A pinion is pushed onto an upright cross axle, 4.8 mm with arms 1.8 thick, and must not creep down it. Design the small piece that sits right under the pinion and holds it at its height.

From the pinion's lower face downwards there is 4.65 mm to the tops of four brick studs. These are 4.8 across and stand 4 mm to each side of the axle, both ways. Everything on the axle turns at about 660 rpm, so the piece must clear them. A large gear turns alongside: its tooth tips pass 3.25 mm from the axle's centre, with their underside 2 mm above the pinion's lower face.

The teeth are straight and give no thrust. The load is the pinion's weight and the push of a finger during fitting. It should slide on and off by hand. Dry, indoors, one piece a year.

Friction on the axle is enough here, since only the pinion's weight and a finger push down. The cross hole is 0.06 tighter than the tips of the arms, with a lead-in at both ends so that it goes on either way up.

A length of 4 mm leaves 0.65 above the studs, so it turns clear of them. 

The radius of 3.6 is more than the 3.25 free beside the large gear. The shaft therefore goes in before the gear.

The outside is waisted to 6.4 between two flanges of 7.2, and the wall is still 0.83 at its thinnest. I print it in PA12 powder, which gives a little when pushed on, with the axis upright for a true cross hole. Powder printing is only true to about 0.2, which is more than the 0.06 of grip, so a single bush may come out loose or too tight. I therefore print nine, with GRIP from -0.14 to 0.26 in steps of 0.05, and keep the one that slides on by hand and stays where it is put. All nine need FLANK_PLAY at 0.3 instead of the 0.1 drawn: slots that come out 0.2 too narrow would otherwise be 1.7 wide and jam on the 1.8 arms, whatever the GRIP. The bush carries no torque, so the slack does no harm.

The part in build123d (millimetres):

```python
"""Half bush. Its lower face is z = 0, and the pinion sits on its top at z = 4."""

import math
from build123d import *

GRIP = 0.06  # interference of a printed cross hole on the tips of the arms; its shape carries the torque
FLANK_PLAY = 0.1  # of the arms in a cross hole
AXLE_D = 4.8
ARM = 1.8
ARM_ROOT = 0.3
LEAD_IN = 0.3
BUSH_D = 7.2
BUSH_L = 4
BUSH_WAIST = 6.4
BUSH_FLANGE = 1
UP = (Align.CENTER, Align.CENTER, Align.MIN)
DOWN = (Align.CENTER, Align.CENTER, Align.MAX)


def cross(diameter, arm):
    with BuildSketch() as sketch:
        Rectangle(2 * diameter, arm)
        Rectangle(arm, 2 * diameter)
        fillet(sketch.vertices().sort_by_distance((0, 0, 0))[:4], ARM_ROOT)
        Circle(diameter / 2, mode=Mode.INTERSECT)
    return sketch.sketch


def cross_hole(depth, through=True, grip=GRIP):
    """The room of a gripping cross hole from z = 0 up, with a lead-in on its four inner corners."""
    corner = ARM / math.sqrt(2)
    with BuildPart() as room:
        extrude(cross(AXLE_D - grip, ARM + FLANK_PLAY), amount=depth)
        Cone(corner + 2 * LEAD_IN, corner - LEAD_IN, 3 * LEAD_IN, align=UP)
        if through:
            with Locations((0, 0, depth)):
                Cone(corner - LEAD_IN, corner + 2 * LEAD_IN, 3 * LEAD_IN, align=DOWN)
    return room.part


with BuildPart() as bush:
    with BuildSketch(Plane.XZ):
        with BuildLine():
            rim = Polyline((BUSH_D / 2, BUSH_FLANGE), (BUSH_D / 2, 0), (0, 0), (0, BUSH_L), (BUSH_D / 2, BUSH_L), (BUSH_D / 2, BUSH_L - BUSH_FLANGE))
            ThreePointArc(rim @ 1, (BUSH_WAIST / 2, BUSH_L / 2), rim @ 0)
        make_face()
    revolve(axis=Axis.Z)
    add(cross_hole(BUSH_L), mode=Mode.SUBTRACT)

result = bush.part
```
